Watertight body of a hull-cleaning robot, 60 a year. Sea water, 4.5 bar from outside. Datum: middle of the lid's seat; x across, y aft, z up, mm.
- Contents: 120 × 246 × 97; M3 board supports at (±30,±41), (±30,±98), z −91.
- Lid: M4 at (±73,±38), (±73,±82), (±73,±124), (±26,±137).
- Ends, y ±143, x/z: M4 at ±59.5/−39, ±64/−9, ±59.5/−89; 4 mm pins at ±73.5/−7.5.
- Sides, x ±80: M4 at y ±14, ±131, z −7.
- Underside, z −104: M4 at (±59.5,±136.5).
- Anodes: M4 at (66,133,−29), (−66,−133,−29).
- Connectors M10×1, thread 6 long, seated at y ±132: z −85, x 0, ±28; z −60.5, x ±14, ±42; z −36, x 0, ±28. Astern, M12×1 at 33/−30, with a 14 × 1.5 O-ring let into the wall, replaces 28/−36. Two underneath: (14,117), (−14,−117).
- Left wall: 400 W converter, which sheds 44 W of heat; M3 sealing screws with O-rings, from outside, at y/z 51.4/−46.5, 98.6/−72.5.

The contents set a room of 124 × 252 × 99 mm, and 4.5 bar sets the walls. Clamped across 124 mm, a 5 mm floor sees 0.5 × 0.45 × 124² / 25 = 138 MPa. The 4 mm side walls carry the floor's edge moment on round the corner, which brings their foot to an estimated 170 MPa. Aluminium 6061-T6 yields at about 240 MPa and leads the converter's heat into the sea.

It is milled from billet, from all six sides, and hard anodised, so the tub has no weld that could leak. The anodes' seats and the threads are masked and stay bare, since an anode protects only metal that is joined to it by bare metal: the housing at the anode's seat, the lid and the frame through their screws. The room's corners have a 14 mm radius for a long, stiff cutter.

A flange 160 mm wide and 14 mm deep takes the lid's and side screws in blind threads outside the seal. The lid's groove, 2.8 × 1.55 mm, squeezes a 2 mm cord by 22 %. Each end is cut back to a 6 mm wall at the connectors, which leaves solid columns out to y ±143 for the end screws. Eight 7 mm bosses carry the boards.

The part in FreeCAD (millimetres):

```python
"""Housing, drawn where it sits in the robot: the middle of the lid's seat, the brief's datum, is at (0, 0, 122)."""

import FreeCAD as App
import Part
from FreeCAD import Vector

SIDES = (-1, 1)
CORNERS = [(-1, -1), (1, -1), (-1, 1), (1, 1)]  # front left, front right, rear left, rear right
PITCH = {2: 0.4, 3: 0.5, 4: 0.7, 5: 0.8, 6: 1.0, 10: 1.5}  # metric coarse
M3_DEEP = 7
M4_DEEP = 9.5
FINE_GROOVE = (2.2, 1.15)  # width and depth for a 1.5 mm O-ring
ROD_X, ROD_Z = (59.5, 64), (83, 113)
BRACE_AT = (73.5, 114.5)
BRACE_PIN = (4, 16)
BRACE_SEAT = 6
SIDE_SCREW_Y = (-131, -14, 14, 131)
SIDE_SCREW_Z = 115
TRIM_Z = 33
ANODE_Y = 133
ANODE_Z = 93
ANODE_TAP = 7.5
HOUSING_Z, HOUSING_FLOOR, HOUSING_WALL, END_WALL, FLANGE_T = (18, 122), 5, 4, 6, 14  # the first: z of its underside and of the lid's seat
ROOM_X, ROOM_Y, ROOM_R, FLANGE_X, FLANGE_Y, COLUMN_X = 62, 126, 14, 80, 143, 53
WALL_X, WALL_Y, FLOOR_Z = ROOM_X + HOUSING_WALL, ROOM_Y + END_WALL, HOUSING_Z[0] + HOUSING_FLOOR
GROOVE_OUT = 3.8
GROOVE_W = 2.8
GROOVE_DEPTH = 1.55
LID_SCREWS = [(sx * 73, sy * y) for sx, sy in CORNERS for y in (38, 82, 124)] + [(sx * 26, sy * 137) for sx, sy in CORNERS]
PORT_PITCH, LOW_ROW, MIDDLE_ROW, TOP_ROW = 28, 37, 61.5, 86  # staggered, so that a finger of 15 goes all round each plug's sleeve
FLOOR_PORT = (14, 117)  # the vent plug astern and, turned round, the depth sensor ahead
NECK_AT = (-33, 92)
NECK_THREAD = 12
NECK_GROOVE = 6.8
BOSS_H, BOSS_D, BOSSES = 8, 7, [(sx * 30, sy * y) for sx, sy in CORNERS for y in (41, 98)]
BELLY_SCREWS = [(sx * ROD_X[0], sy * 136.5) for sx, sy in CORNERS]
DRIVER_Z = FLOOR_Z + BOSS_H
CONVERTER_AT = (75, 62.5)
CONVERTER_HOLES = [(-23.6, -13), (23.6, 13)]
SEALED_HOLE = 3.2


def facing(at, way=(0, 0, 1)):
    return App.Placement(Vector(*at), App.Rotation(Vector(0, 0, 1), Vector(*way)))


def tap_drill(d):
    return round(d - PITCH[d], 1)


def bored(d, depth):
    """A plain hole below z = 0."""
    return Part.makeCylinder(d / 2, depth, Vector(0, 0, -depth))


def tapped(d, depth):
    """A blind tapped hole below z = 0, with its deeper core hole."""
    return bored(d, depth).fuse(bored(tap_drill(d), depth + 2 * PITCH[d])).removeSplitter()


def cut(part, tool, places):
    return part.cut([tool.transformed(place.toMatrix()) for place in places])


def rounded(prism, way, radius):
    """Fillets the edges of a prism that run along the given direction."""
    edges = [e for e in prism.Edges if abs(e.tangentAt(e.FirstParameter).dot(way)) > 0.99]
    return prism.makeFillet(radius, edges)


def rounded_block(x, y, radius, low, top):
    """An upright block from -x to x and from -y to y, with rounded corners."""
    return rounded(Part.makeBox(2 * x, 2 * y, top - low, Vector(-x, -y, low)), Vector(0, 0, 1), radius)


RODS = [(s * x, z) for s in SIDES for x, z in zip(ROD_X, ROD_Z)]
BOW_PORTS = [*[(k * PORT_PITCH, LOW_ROW) for k in (-1, 0, 1)], *[(k * PORT_PITCH / 2, MIDDLE_ROW) for k in (-3, -1, 1, 3)],
             (0, TOP_ROW), *[(k * PORT_PITCH, TOP_ROW) for k in (1, -1)]]  # range sensors and cameras; thrusters; roller and lamps
WALL_PORTS = (BOW_PORTS, BOW_PORTS[:-1])  # the rear wall is the front one turned round, with the tether's neck in place of the last port
FLOOR_PORTS = [facing((s * FLOOR_PORT[0], s * FLOOR_PORT[1], HOUSING_Z[0]), (0, 0, -1)) for s in SIDES]
NECK = facing((-NECK_AT[0], WALL_Y, NECK_AT[1]), (0, 1, 0))
CONVERTER_SEATS = [facing((-WALL_X, CONVERTER_AT[0] + x, CONVERTER_AT[1] - y), (-1, 0, 0)) for x, y in CONVERTER_HOLES]
BRACE_SEATS = [facing((sx * BRACE_AT[0], sy * FLANGE_Y, BRACE_AT[1]), (0, sy, 0)) for sx, sy in CORNERS]
ANODE_PADS = [facing((s * WALL_X, s * ANODE_Y, ANODE_Z), (s, 0, 0)) for s in SIDES]
TRIM_SCREWS = [(s * ROD_X[0], TRIM_Z) for s in SIDES]


def end_recess(s):
    """Each end wall is thinned to this outline, which leaves bosses for the frame rods and the trim weights."""
    low, top = HOUSING_Z[0] - 10, HOUSING_Z[1] - FLANGE_T
    half = [(COLUMN_X, low), (COLUMN_X, TRIM_Z + 7), (WALL_X + 12, TRIM_Z + 7), (WALL_X + 12, ROD_Z[0] - 7), (COLUMN_X, ROD_Z[0] - 7), (COLUMN_X, top)]
    outline = half + [(-x, z) for x, z in reversed(half)]
    wire = Part.makePolygon([Vector(x, s * WALL_Y, z) for x, z in outline + outline[:1]])
    return rounded(Part.Face(wire).extrude(Vector(0, s * 20, 0)), Vector(0, 1, 0), 5.5)


def lid_seal_line(offset):
    out = GROOVE_OUT + offset
    return rounded_block(ROOM_X + out, ROOM_Y + out, ROOM_R + out, HOUSING_Z[1] - GROOVE_DEPTH, HOUSING_Z[1])


def seal_groove(inner):
    """For a 1.5 mm O-ring in a face."""
    width, depth = FINE_GROOVE
    return bored(2 * (inner + width), depth).cut(bored(2 * inner, depth))


low, top = HOUSING_Z
housing = rounded_block(WALL_X, FLANGE_Y, 3, low, top)
housing = housing.fuse(rounded_block(FLANGE_X, FLANGE_Y, 4, top - FLANGE_T, top)).removeSplitter()
for s in SIDES:
    housing = housing.cut(end_recess(s))
housing = housing.cut(rounded_block(ROOM_X, ROOM_Y, ROOM_R, FLOOR_Z, top))
housing = housing.fuse([Part.makeCylinder(BOSS_D / 2, BOSS_H, Vector(x, y, FLOOR_Z)) for x, y in BOSSES]).removeSplitter()
# groove for a 2 mm O-ring
housing = housing.cut(lid_seal_line(GROOVE_W / 2).cut(lid_seal_line(-GROOVE_W / 2)))
housing = cut(housing, tapped(3, M3_DEEP), [facing((x, y, DRIVER_Z)) for x, y in BOSSES])
housing = cut(housing, tapped(4, M4_DEEP), [facing((x, y, top)) for x, y in LID_SCREWS])
housing = cut(housing, tapped(4, M4_DEEP), [facing((x, y, low), (0, 0, -1)) for x, y in BELLY_SCREWS])
housing = cut(housing, tapped(4, M4_DEEP), [facing((s * FLANGE_X, y, SIDE_SCREW_Z), (s, 0, 0)) for s in SIDES for y in SIDE_SCREW_Y])
housing = cut(housing, tapped(4, M4_DEEP), [facing((x, s * FLANGE_Y, z), (0, s, 0)) for s in SIDES for x, z in RODS + TRIM_SCREWS])
housing = cut(housing, tapped(4, ANODE_TAP), ANODE_PADS)
housing = cut(housing, bored(BRACE_PIN[0], BRACE_SEAT), BRACE_SEATS)
housing = cut(housing, bored(10, END_WALL + 1), [facing((-s * x, s * WALL_Y, z), (0, s, 0)) for s, ports in zip(SIDES, WALL_PORTS) for x, z in ports] + FLOOR_PORTS)
for tool in (bored(NECK_THREAD, END_WALL + 1), seal_groove(NECK_GROOVE)):
    housing = cut(housing, tool, [NECK])
housing = cut(housing, bored(SEALED_HOLE, HOUSING_WALL), CONVERTER_SEATS)

result = housing.removeSplitter()
Part.show(result)
```
